A sheet metal shutter drops across the opening through which a transfer enters a winding machine. Its metal stops short of the table and has a slot for the transfer's screw. This part is the shutter's soft lower edge, and closes that slot below the screw.

Datum: table top, and the vertical plane through the screw's axis.

- Opening: from 124 mm on one side of the plane to 51 mm on the other, between fixed sills.
- Shutter: its flat metal ends 8 mm above the table. The slot is 19 mm wide above the rail and reaches up to 65.5 mm.
- Screw: 16 mm thick, axis at 56 mm, greased. It stays in place while the shutter rises 400 mm and comes down over it, at least 100 times an hour, at 300 mm/s.
- Rail under the screw: 20 mm wide, top at 15.5 mm, greased.
- The shutter closes with 63 N, and a hand may be under it.
- 40 a year.

The screw has to pass through this edge at every stroke, and the edge has to close again behind it. So I make it a rubber skirt with fingers. A 2 mm slit runs down from the screw's hole, and five cross slits, 1 mm wide, divide the rubber on each side of it into six fingers, up to 15 mm long. They fold aside for the screw and spring back under it. Rubber that folds 200 times an hour tears from square corners, so each cross slit ends in 2 mm round holes, with 3 mm of rubber between one hole and the next. The lowest fingers also fold from the top corners of the notch for the rail, so the notch's corners have a radius of 2 mm, which still leaves the rail 2 mm clear.

The skirt is 2 mm NBR, which stands the grease on screw and rail. It ends 2 mm above the table, 6 mm below the metal, so a hand meets rubber first. It also keeps 2 mm from the sills. The hole is 18 mm, 1 mm clear of the screw all round, and a notch 24 mm wide clears the rail by 2 mm at each side.

The top edge is at 82 mm, which leaves 17 mm of rubber above the hole and a broad face to glue to the shutter. Below 65 mm, the glue must stay 18 mm away from the screw's plane on each side. The fingers lie on 6.5 mm of metal beside the slot, and if they are glued there, the 2 mm rubber has only 1.5 mm between slot and screw to fold into. A laser cuts outline and slits from sheet; 40 a year would not pay for a mould.

CAD program (CadQuery, mm):

```python
"""Shutter lip. The shutter's soft edge: a rubber skirt, whose fingers part round the screw and close under it.

z = 0 is the table top; the screw's axis lies at y = 174.
"""

import cadquery as cq

WINDER_Y = 500
LINE_Y = -225
STATION_Y = 80
KEYWAY = 20
PROFILE = 40
HALF = PROFILE / 2
POST_Y = WINDER_Y - HALF
SIDE_POST_Y = LINE_Y + HALF
PANE_T = 8
GATE_Y = (SIDE_POST_Y + HALF + PROFILE - HALF - 235 + 450, POST_Y - HALF - 235)
SILL_L = SIDE_POST_Y + POST_Y - PROFILE
SILL_Y, INNER_SILL_Y = POST_Y - HALF - SILL_L / 2, SIDE_POST_Y + HALF + SILL_L / 2
GATE_Y = (INNER_SILL_Y + SILL_L / 2, SILL_Y - SILL_L / 2)
SHUTTER_T = 2
SHUTTER_GAP = 2
LIP_T = 2
CHANNEL_W = 8
SHUTTER_X = -(PANE_T + CHANNEL_W - SHUTTER_T) / 2  # its outer face
RAIL_NOTCH = (KEYWAY + 2 * SHUTTER_GAP, 18)
SCREW_D = 16
LANE_Y = 94
LANE_SCREW_Z = 56

lane, foot, finger = STATION_Y + LANE_Y, RAIL_NOTCH[1], 5
width = GATE_Y[1] - GATE_Y[0] - 2 * SHUTTER_GAP
height = LANE_SCREW_Z + 26 - SHUTTER_GAP
slits, reach = range(foot + finger, LANE_SCREW_Z - SCREW_D // 2, finger), 16  # levels of the cross slits, and how far they reach from the screw's plane

result = (
    cq.Workplane("YZ", origin=(SHUTTER_X - SHUTTER_T - LIP_T, 0, 0))
    .moveTo(sum(GATE_Y) / 2, SHUTTER_GAP + height / 2)
    .rect(width, height)
    .extrude(LIP_T)
    .moveTo(lane, foot / 2)
    .rect(*RAIL_NOTCH)
    .cutBlind(LIP_T)
    .edges("|X")
    .fillet(2)  # the notch's corners too, as the lowest fingers fold from them
    .moveTo(lane, LANE_SCREW_Z)
    .circle((SCREW_D + 2) / 2)
    .cutBlind(LIP_T)
    .moveTo(lane, LANE_SCREW_Z / 2)
    .rect(2, LANE_SCREW_Z)
    .cutBlind(LIP_T)
    .pushPoints([(lane, z) for z in slits])
    .rect(2 * reach, 1)
    .cutBlind(LIP_T)
    .pushPoints([(lane + y, z) for z in slits for y in (-reach, reach)])
    .circle(1)  # round ends, so that the rubber doesn't tear from the slits
    .cutBlind(LIP_T)
)
```
